When a motor drawer is pulled out of its bay, a shutter must drop by its own weight before the live openings behind it; 3,000 are needed a year. From the bay's middle and the shelf's upper face, three bus slots, 15.6 mm wide and 20 high, lie 85, 145 and 205 mm left at 82 mm height, and three outlet windows, 24 x 15.6 mm, lie 211 mm right at 44, 84 and 124 mm, each entered by a contact of 14 x 16 mm. Ramps on the drawer, 251 mm either side, hold the shutter's lower edge at 31 mm and sink to 8; the walls, 547 mm apart, have upright slots 4 mm wide from 51 to 107 mm, the shelf has a middle slit 9 mm wide, there is 5 mm of depth, the next shelf and shutter follow 162.5 mm higher, and it may get 100 °C hot.

Gravity is the only drive, so the shutter is one flat plate with play in every slot. It is 3 mm flame-retardant polycarbonate, which insulates and lets the electrician see the openings; routing cuts the whole outline in one pass.

Raised, its six windows stand before the openings. A fall of 22 mm brings solid sheet there, with at least 1.5 mm of overlap. Tabs 32 mm high run in the walls' 56 mm slots, whose ends stop it 22 mm down and 2 mm up.

Heat is the risk. From the middle, each half outgrows the steel by 55 x 10⁻⁶ x 270 x 80 K = 1.2 mm. An 8 mm leg in the shelf's slit therefore locates the plate at its middle, and both ends keep a gap of 3 mm.

The leg of the shutter above hangs down to 137.5 mm when that one has fallen, so the top edge has a notch 12 mm wide and 24 mm deep.

The part in CadQuery (millimetres):

```python
"""Shutter, drawn lifted. Falls by its weight before the bus slots and the outlet windows, once the drawer has been drawn out by 35 mm.
x runs from the cubicle's left side, with the bay's middle at 315, y from the frame's face to the rear, and z from the shelf's upper face.
A leg under its middle locates it sideways, so both ends are free to grow: by 1.2 each at 100 degrees C, into gaps of 3."""

import cadquery as cq

PANEL_T = 1.52
POST_W = 40
INNER_L = POST_W + PANEL_T
MARGIN = 15
FRONT_W = 600
BAY_MIDDLE = MARGIN + FRONT_W / 2
BAY_R = 2 * BAY_MIDDLE - INNER_L
SHUTTER_Y, SHUTTER_T, SHUTTER_ZS, SHUTTER_DROP, SHUTTER_SPARE = 342.5, 3, (31, 157), 22, 2  # lifted
SHUTTER_TAB_ZS, SHUTTER_TAB, SHUTTER_RELIEF, SHUTTER_PLAY, LINE_WINDOW, LOAD_WINDOW = (73, 105), 9, 6, 3, (22, 21), (26, 17)
SHUTTER_LEG = 8
LEG_TIP = -3
PLUG_Z = 84
OUT_X = 528
OUT_PITCH = 40
CONTACT_H = 20
LEAF_H = 16
LEAF_Z = (LEAF_H - CONTACT_H) / 2
DROP_PITCH = 60
DROP_X = 170
DROP_XS = [DROP_X + k * DROP_PITCH for k in (-1, 0, 1)]


def row(count, pitch, middle=0):
    return [middle + (k - (count - 1) / 2) * pitch for k in range(count)]


def rectangles(w, h, points):
    """Rectangles about points (x, z), as thick as the shutter."""
    return cq.Workplane("XZ", origin=(0, SHUTTER_Y + SHUTTER_T, 0)).pushPoints(points).rect(w, h).extrude(SHUTTER_T)


left, right = INNER_L + SHUTTER_PLAY, BAY_R - SHUTTER_PLAY
(bottom, top), (low, high) = SHUTTER_ZS, SHUTTER_TAB_ZS
blade = (
    rectangles(right - left, top - bottom, [(BAY_MIDDLE, (bottom + top) / 2)])
    .cut(rectangles(2 * SHUTTER_RELIEF, high - low + 2 * SHUTTER_RELIEF, [(x, (low + high) / 2) for x in (left, right)]))
    .union(rectangles(right - left + 2 * SHUTTER_TAB, high - low, [(BAY_MIDDLE, (low + high) / 2)]))
    .union(rectangles(SHUTTER_LEG, bottom - LEG_TIP, [(BAY_MIDDLE, (LEG_TIP + bottom) / 2)]))
    # for the leg of the shutter above
    .cut(rectangles(SHUTTER_LEG + 4, 2 * (SHUTTER_DROP + SHUTTER_SPARE), [(BAY_MIDDLE, top)]))
    .edges("|Y and (not <Z)")
    .fillet(2.5)
)
line_windows = rectangles(*LINE_WINDOW, [(x, PLUG_Z + LEAF_Z) for x in DROP_XS]).edges("|Y").fillet(2.5)
load_windows = rectangles(*LOAD_WINDOW, [(OUT_X + LEAF_Z, z) for z in row(3, OUT_PITCH, PLUG_Z)]).edges("|Y").fillet(2.5)

result = blade.cut(line_windows).cut(load_windows)
```
